- This is the bottom of a wood stove's body. It closes the smoke passage above it, locates four sheet walls and joins them to four legs.
- Datum: the underside, centred on the body. x runs to the right, y to the rear.
- Walls: outer faces 790 mm apart in x and 520 mm in y. Within 30 mm of each corner they run down to the datum and stand on the legs.
- Legs: two M8 bolts each, at 62/30 and 30/62 mm in from the corner of the wall faces. Their flat tops lie against the underside and cover each corner, 103 mm along both walls and 64/64 mm in on the diagonal.
- Trim bars: one M5 screw at the middle of each wall, 14 mm up.
- Two sweeping covers, 300 x 180 mm, centred at (170, -90) and (60, 150), with M5 screws at ±90 and ±80 mm from their centres.
- Load: a firebox of about 300 N standing on it.
- Hot soot above. 2,000 a year.

One laser-cut sheet of 2 mm S235, bent up on four sides and painted, does all this without a press tool. The 24 mm rims stand outside the walls, with 790 x 520 mm between their inner faces. The walls therefore drop in and are located before any screw is fitted, and the trim screws pass through rim and wall together.

The corners are notched by 33 mm. The wall ends pass through to stand directly on the legs, so the cooktop's weight does not bend the pan, and the bends need no closed corners. The legs' flat tops shut the notches from below.

Above each sweeping cover I open 260 x 140 mm, which leaves a 20 mm lap all round to shut off the flue and take the screws. The leg holes are 9 mm and the others 5.8 mm, for some adjustment; weld nuts go on the inside, where no spanner reaches later.

The part in CadQuery (millimetres):

```python
"""Floor pan."""

import cadquery as cq

BODY_W = 790
BODY_D = 520
BASE_Z = 225
FLOOR_T = 2
WALL_FOOT = 30
PAN_RIM = 24
BAR_SCREW_Z = 239
M5_HOLE = 5.8
M8_HOLE = 9
LEG_BOLTS = [(62, 30), (30, 62)]
SOOT_AT, SOOT_HOLE, SOOT_LAP, SOOT_SPAN = [(170, -90), (60, 150)], (260, 140), 20, 180  # centres and size of the sweeping holes, the covers' lap, and the screws' spacing in x
SOOT_SCREWS = [(s * SOOT_SPAN / 2, t * (SOOT_HOLE[1] + SOOT_LAP) / 2) for s in (-1, 1) for t in (-1, 1)]


def folded(width, length, t):
    """Channel of sheet t thick, width over its two rims, running along Y, bent to the inside radius t."""
    low = (True, True, False)
    inside = (
        cq.Workplane("XY", origin=(0, 0, t))
        .box(width - 2 * t, length, PAN_RIM - t, centered=low)
        .edges("|Y and <Z")
        .fillet(t)
    )
    return (
        cq.Workplane("XY")
        .box(width, length, PAN_RIM, centered=low)
        .edges("|Y and <Z")
        .fillet(2 * t)
        .cut(inside)
    )


x, y, gap = BODY_W / 2, BODY_D / 2, WALL_FOOT + 1
pan = folded(2 * (x + FLOOR_T), 2 * (y - gap), FLOOR_T).union(
    folded(2 * (y + FLOOR_T), 2 * (x - gap), FLOOR_T).rotate((0, 0, 0), (0, 0, 1), 90)
)

for plane in ("XZ", "YZ"):
    pan = pan.cut(
        cq.Workplane(plane, origin=(0, 0, BAR_SCREW_Z - BASE_Z))
        .circle(M5_HOLE / 2)
        .extrude(BODY_W, both=True)
    )

leg_bolts = [(s * (x - p), t * (y - q)) for s in (-1, 1) for t in (-1, 1) for p, q in LEG_BOLTS]
pan = pan.cut(cq.Workplane("XY").pushPoints(leg_bolts).circle(M8_HOLE / 2).extrude(FLOOR_T))

soot_holes = cq.Workplane("XY").pushPoints(SOOT_AT).rect(*SOOT_HOLE).extrude(FLOOR_T).edges("|Z").fillet(10)
soot_screws = [(a + p, b + q) for a, b in SOOT_AT for p, q in SOOT_SCREWS]
pan = pan.cut(soot_holes).cut(
    cq.Workplane("XY").pushPoints(soot_screws).circle(M5_HOLE / 2).extrude(FLOOR_T)
)

result = pan
```
